Design the shaft of a 1.3 kW servomotor. All positions are measured from the motor's mounting face, rearward positive.

- Output end: 22 h6 from −58 to −18 mm; 6 x 6 x 25 key; M5 thread in the tip
- Lip seal for a 30 mm shaft, from −4.5 to 1.5 mm
- Front bearing 30 x 62 x 16 at 3.5 mm, held both ways; rear bearing 25 x 52 x 15 at 153.5 mm
- Rotor core: 36 mm bore with a tab 4 mm wide and 1.5 high, from 36.2 to 123.2 mm; a 6 mm balance ring at each end
- Brake hub: 30.04 mm bore, from 133 to 147 mm, with a 6 x 6 x 10 key, held against sliding back
- Encoder shaft: 1:10 taper, 7.8 mm across at the motor shaft's end face (175.5 mm) and 7 mm long, drawn in by an M3 screw

Loads at the tip are 686 N radial and 343 N axial, with 23.3 N m peak torque. The top speed is 3000 rpm. We need 12,000 a year.

C45 bar, turned, with key seats milled and journals ground. Its diameters fall from a 39 mm collar toward both ends, so every piece slides on from its own side.

The highest nominal bending stress is at the output shoulder: 686 N × 40 mm on 22 mm gives 26 MPa. A 1.2 mm fillet eases the notch there. Peak torque adds 11 MPa of shear, so C45 is ample.

The collar lies from 26.2 to 30.2 mm and stops the front balance ring, and with it the core. The core's seat is 36.04 mm for a press fit, with a 4.1 mm slot for the tab. The seal's seat is 29.9 mm, so the front bearing passes it without scraping. That bearing stands between a 36 mm shoulder and a circlip. A second circlip holds the brake hub.

The rear end has a taper socket 7.5 mm deep, half a millimetre more than the encoder's taper, so that it seats on the cone and not on the floor. A 60° centre at its mouth serves the grinder. The tip has its partner: the M5 thread opens in a 60° centre 8 mm across, because in a plain 90° countersink of 6.4 mm the grinder's point would bear only on the thread's edge. The centre is 2.6 mm deep where it meets the thread and leaves 9.4 mm of the thread's 12.

The model, in build123d:

```python
"""Shaft."""

import math
from functools import cache
from build123d import *

HIGH = (Align.CENTER, Align.CENTER, Align.MAX)
LEAD_IN = 0.5
JOURNAL_FIT = 0.01
PITCH = {2: 0.4, 2.5: 0.45, 3: 0.5, 4: 0.7, 5: 0.8, 6: 1}
DRILL_POINT = 140
FRAME = 130
HALF = FRAME / 2
FRONT_BEARING, FRONT_BEARING_AT = (30, 62, 16), 3.5
REAR_BEARING, REAR_BEARING_AT = (25, 52, 15), 153.5
RETAINER_AT = FRONT_BEARING_AT + FRONT_BEARING[2]
CLIP_GROOVE_D = 28.6
CLIP_GROOVE_W = 1.6
CORE_AT = 36.2
ROTOR_SEAT_D = 36
ROTOR_FIT = 0.04
TAB_W, TAB_H, TAB_PLAY = 4, 1.5, 0.1
BALANCE_T = 6
TIP_AT, SHOULDER_AT, OUTPUT_D = -58, -18, 22
SEAL_SEAT_D = 29.9
KEY_W = 6
KEY_L = 25
KEY_SEAT = 3.5
KEY_SET_BACK = 1.5
END_M, END_THREAD, END_CENTRE_D = 5, 12, 8
COLLAR_D, COLLAR_L, STUB_D, CENTRE_D, SHAFT_END_AT = 39, 4, 16, 8.8, 175.5
TAPER, TAPER_D, TAPER_L, TAPER_PLAY, TAPER_M, TAPER_THREAD = 1 / 10, 7.8, 7, 0.5, 3, 6  # the socket for the encoder's shaft
HUB_AT, HUB_L, HUB_SEAT_D, HUB_KEY_L = 133, 14, 30, 10


def slope(height, angle):
    return height * math.tan(math.radians(angle))


def tap_drill(m):
    return round(m - PITCH[m], 2)


def drill_depth(m, thread):
    return thread + 1.6 * PITCH[m]


def outline(points, plane=Plane.XY):
    """A sketch through corners (a, b); a third number rounds that corner."""
    with BuildSketch(plane) as sketch:
        Polygon(*[p[:2] for p in points], align=None)
        for a, b, radius in (p for p in points if len(p) == 3):
            fillet(sketch.vertices().sort_by_distance((a, b, 0))[0], radius)
    return sketch.sketch


def section(points):
    """A half section through (radius, z), to be revolved."""
    return outline(points, Plane.XZ)


@cache
def tapped(m, thread):
    """The room of a blind tapped hole that runs to -Z, with its pilot hole and the drill's point."""
    r, deep = tap_drill(m) / 2, drill_depth(m, thread)
    with BuildPart() as hole:
        revolve(section([(0, 0), (m / 2, 0), (m / 2, -thread), (r, -thread), (r, -deep), (0, -deep - slope(r, 90 - DRILL_POINT / 2))]), Axis.Z)
    return hole.part


def top_plane(z, height=HALF):
    """A plane at a height over the shaft's axis, for the floor of a key seat or slot: its z points away from the axis and its y to the shaft's tip."""
    return Plane((0, height, z), x_dir=(1, 0, 0), z_dir=(0, 1, 0))


SEAT_AT = CORE_AT - BALANCE_T
SEAT_R = (ROTOR_SEAT_D + ROTOR_FIT) / 2
CLIP_GROOVES = (FRONT_BEARING_AT - CLIP_GROOVE_W, HUB_AT + HUB_L)
FRONT_JOURNAL_D, REAR_JOURNAL_D = FRONT_BEARING[0] + JOURNAL_FIT, REAR_BEARING[0] + JOURNAL_FIT
REAR_JOURNAL_END_AT = REAR_BEARING_AT + REAR_BEARING[2] + LEAD_IN
SHAFT_FRONT = [(OUTPUT_D / 2 - 0.7, TIP_AT), (OUTPUT_D / 2, TIP_AT + 0.7), (OUTPUT_D / 2, SHOULDER_AT, 1.2), (SEAL_SEAT_D / 2 - 0.7, SHOULDER_AT),
               (SEAL_SEAT_D / 2, SHOULDER_AT + 1.5), (SEAL_SEAT_D / 2, CLIP_GROOVES[0]), (FRONT_JOURNAL_D / 2, FRONT_BEARING_AT), (FRONT_JOURNAL_D / 2, RETAINER_AT, 0.4),
               (ROTOR_SEAT_D / 2, RETAINER_AT), (ROTOR_SEAT_D / 2, SEAT_AT - COLLAR_L - 1.5), (COLLAR_D / 2, SEAT_AT - COLLAR_L)]
SHAFT_REAR = [(STUB_D / 2 - LEAD_IN, SHAFT_END_AT), (STUB_D / 2, SHAFT_END_AT - LEAD_IN), (STUB_D / 2, REAR_JOURNAL_END_AT, 0.4), (REAR_JOURNAL_D / 2 - LEAD_IN, REAR_JOURNAL_END_AT),
              (REAR_JOURNAL_D / 2, REAR_JOURNAL_END_AT - LEAD_IN), (REAR_JOURNAL_D / 2, REAR_BEARING_AT, 0.4), (HUB_SEAT_D / 2 - 0.3, REAR_BEARING_AT), (HUB_SEAT_D / 2, REAR_BEARING_AT - 0.6),
              (HUB_SEAT_D / 2, HUB_AT, 0.4), (SEAT_R - LEAD_IN, HUB_AT), (SEAT_R, HUB_AT - 3), (SEAT_R, SEAT_AT, 0.4), (COLLAR_D / 2, SEAT_AT)]
CENTRE_DEPTH = slope(CENTRE_D / 2, 60)  # the grinder's centre, and the socket's lead-in
SOCKET_DEPTH = TAPER_L + TAPER_PLAY
SOCKET_FLOOR_D = TAPER_D - TAPER * SOCKET_DEPTH
KEY_END_AT = TIP_AT + KEY_SET_BACK + KEY_L
KEY_SEATS = [(TIP_AT - KEY_W, KEY_END_AT, KEY_W, OUTPUT_D / 2 - KEY_SEAT),
             (CORE_AT - TAB_W, HUB_AT + TAB_W, TAB_W + TAB_PLAY, ROTOR_SEAT_D / 2 - TAB_H - 0.2),
             (HUB_AT + (HUB_L - HUB_KEY_L) / 2, HUB_AT + (HUB_L + HUB_KEY_L) / 2, KEY_W, HUB_SEAT_D / 2 - KEY_SEAT)]

with BuildPart() as shaft:
    revolve(section([(0, TIP_AT), *SHAFT_FRONT, *SHAFT_REAR[::-1], (0, SHAFT_END_AT)]), Axis.Z)
    for z in CLIP_GROOVES:
        revolve(section([(CLIP_GROOVE_D / 2, z), (COLLAR_D, z), (COLLAR_D, z + CLIP_GROOVE_W), (CLIP_GROOVE_D / 2, z + CLIP_GROOVE_W)]), Axis.Z, mode=Mode.SUBTRACT)
    for start, end, width, floor in KEY_SEATS:
        with BuildSketch(top_plane((start + end) / 2, floor)):
            SlotOverall(end - start, width, rotation=90)
        extrude(amount=COLLAR_D / 2, mode=Mode.SUBTRACT)
    with Locations((0, 0, SHAFT_END_AT)):  # takes the encoder's taper
        Cone(SOCKET_FLOOR_D / 2, TAPER_D / 2, SOCKET_DEPTH, align=HIGH, mode=Mode.SUBTRACT)
        Cone(0, CENTRE_D / 2, CENTRE_DEPTH, align=HIGH, mode=Mode.SUBTRACT)
    with Locations((0, 0, SHAFT_END_AT - SOCKET_DEPTH)):
        add(tapped(TAPER_M, TAPER_THREAD), mode=Mode.SUBTRACT)
    with Locations(Plane.XY.offset(TIP_AT).reverse()):
        add(tapped(END_M, END_THREAD), mode=Mode.SUBTRACT)
        Cone(0, END_CENTRE_D / 2, slope(END_CENTRE_D / 2, 60), align=HIGH, mode=Mode.SUBTRACT)  # the grinder's other centre

result = shaft.part
```
